A drone's speed controller lies in an open tray at the arm's tip. This part closes the tray and seats the motor. Datum: the motor's axis at the tray's rim; x outward, z up.

- Tray: x from -81 to 45, 55 wide.
- M4 motor screws come from below at (±24, ±23.75) and go on into the motor. Two M3 screws from below at (-67, ±23.75) hold this part.
- The motor's foot is flat, with a 30 mm bore in its middle, and has to be centred. Its fixed base is 90 mm across. From 16 mm above the foot a 106 mm ring spins.
- Eight round capacitors, 10 mm across, at x -72.3 and -61.7, y ±5.3 and ±15.9, need 14 mm above the rim.
- A plug, 20 (y) x 8 mm with round ends, passes at x = 31 with a rubber seal round it.
- Thrust 175 N, torque 8 N m. Rain.
- 1,200 a year.

The motor bolts straight through this lid, so it must be flat and must not creep; plastic would loosen the screws. I mill it from 6061.

The plate is 3 mm thick and copies the tray's outline. A pilot 29.8 mm across and 1.5 mm high centres the motor before its screws go in.

Over the capacitors rises a hood, 17 mm high outside with 2.5 mm walls, which gives 14.5 mm of room. It ends at x = -52, clear of the motor's fixed base, and its top stays 2 mm below the spinning ring. Inside it, two bosses take the M3 screws in threads 10 mm deep, so no screw breaks through the top where rain lies.

The plug's opening is 24 x 12 mm, which leaves a 2 mm ring for the rubber seal. The flat underside is bedded on sealant.

The model, in build123d:

```python
"""Mount lid."""

import math
from build123d import *

CLEAR, CORE, PITCH = {3: 3.4, 4: 4.5, 5: 5.5}, {3: 2.5, 4: 3.3, 5: 4.2}, {3: 0.5, 4: 0.7, 5: 0.8, 10: 1.5}
TRAY_X, TRAY_WIDTH, TRAY_Z, TRAY_R = (-81, 45), 55, (18, 39), 4
TRAY_WALL = 2.5
BOSS_R = 4.5
HOOD_BOSS_R = 3.3
SEAT_R = 3.2
SCREW_Y = 23.75
MOTOR_HOLES = [(x, s * SCREW_Y) for x in (-24, 24) for s in (-1, 1)]
HOOD_HOLES = [(-67, s * SCREW_Y) for s in (-1, 1)]
ESC_HOLES = [(x, s * y) for x, y in ((-53.5, 11), (4, 20.3), (38, 12)) for s in (-1, 1)]
PHASE_X = 31
PHASE_SLOT = (20, 8)
LID_THICK, HOOD_END, HOOD_WIDTH, HOOD_TOP = 3, -52, 54, 56
PHASE_SEAL = 2
PILOT = (29.8, 1.5)
ROOT_R = 3.5
Y = Vector(0, 1, 0)
Z = Vector(0, 0, 1)


def profile(corners, plane=Plane.XY):
    """A polygon on a plane; a corner with a third number is rounded to that radius."""
    with BuildSketch(plane) as sketch:
        with BuildLine():
            Polyline(*(corner[:2] for corner in corners), close=True)
        make_face()
        for corner in corners:
            if len(corner) > 2:
                fillet(sketch.vertices().sort_by_distance(corner[:2])[0], corner[2])
    return sketch.sketch


def oblong(x0, x1, y0, y1, *radius):
    return [(x0, y0, *radius), (x1, y0, *radius), (x1, y1, *radius), (x0, y1, *radius)]


def slab(corners, z0, z1, mode=Mode.ADD):
    extrude(profile(corners, Plane.XY.offset(z0)), z1 - z0, dir=Z, mode=mode)


def rods(d, length, starts, way=Z, mode=Mode.ADD):
    with Locations(*(Plane(origin=start, z_dir=way).location for start in starts)):
        Cylinder(d / 2, length, align=(Align.CENTER, Align.CENTER, Align.MIN), mode=mode)


def holes(d, depth, starts, way=Z):
    rods(d, depth, starts, way, Mode.SUBTRACT)


def tapped(size, depth, starts, way):
    """Blind threads, drilled three pitches deeper."""
    holes(size, depth, starts, way)
    holes(CORE[size], depth + 3 * PITCH[size], starts, way)


def slots(size, places, z0, z1, angle=0):
    with BuildSketch(Plane.XY.offset(z0)) as sketch:
        with Locations(*places):
            SlotOverall(*size, rotation=angle)
    extrude(sketch.sketch, z1 - z0, mode=Mode.SUBTRACT)


def pocket(x0, x1, half, margin, *lugs):
    """A milled room, less lugs that run out to its wall: each is its round end, its radius and its way."""
    with BuildSketch() as sketch:
        add(profile(oblong(x0, x1, -half, half)))
        for (x, y), radius, way in lugs:
            SlotCenterPoint(Vector(x, y) + way * 10, (x, y), 2 * radius, mode=Mode.SUBTRACT)
        offset(amount=-ROOT_R, kind=Kind.ARC)
        offset(amount=ROOT_R - margin, kind=Kind.ARC)
    return sketch.sketch


MOTOR_BOSSES, HOOD_BOSSES, SIDE_SEATS = ([((x, y), radius, Y * math.copysign(1, y)) for x, y in places] for places, radius in ((MOTOR_HOLES, BOSS_R), (HOOD_HOLES, HOOD_BOSS_R), (ESC_HOLES[2:4], SEAT_R)))

# It is bedded on the tray with flange sealant
top = HOOD_TOP - TRAY_Z[1]
with BuildPart() as part:
    slab(oblong(*TRAY_X, -TRAY_WIDTH / 2, TRAY_WIDTH / 2, TRAY_R), 0, LID_THICK)
    slab(oblong(TRAY_X[0], HOOD_END, -HOOD_WIDTH / 2, HOOD_WIDTH / 2, TRAY_R), LID_THICK, top)
    extrude(pocket(TRAY_X[0] + TRAY_WALL, HOOD_END - TRAY_WALL, HOOD_WIDTH / 2 - TRAY_WALL, 0, *HOOD_BOSSES), top - TRAY_WALL, dir=Z, mode=Mode.SUBTRACT)  # room for the capacitors
    rods(*PILOT, [(0, 0, LID_THICK)])  # it centres the motor's base
    holes(CLEAR[4], LID_THICK, MOTOR_HOLES)
    tapped(3, 10, HOOD_HOLES, Z)
    slots([size + 2 * PHASE_SEAL for size in PHASE_SLOT], [(PHASE_X, 0)], 0, LID_THICK, 90)

result = part.part
```
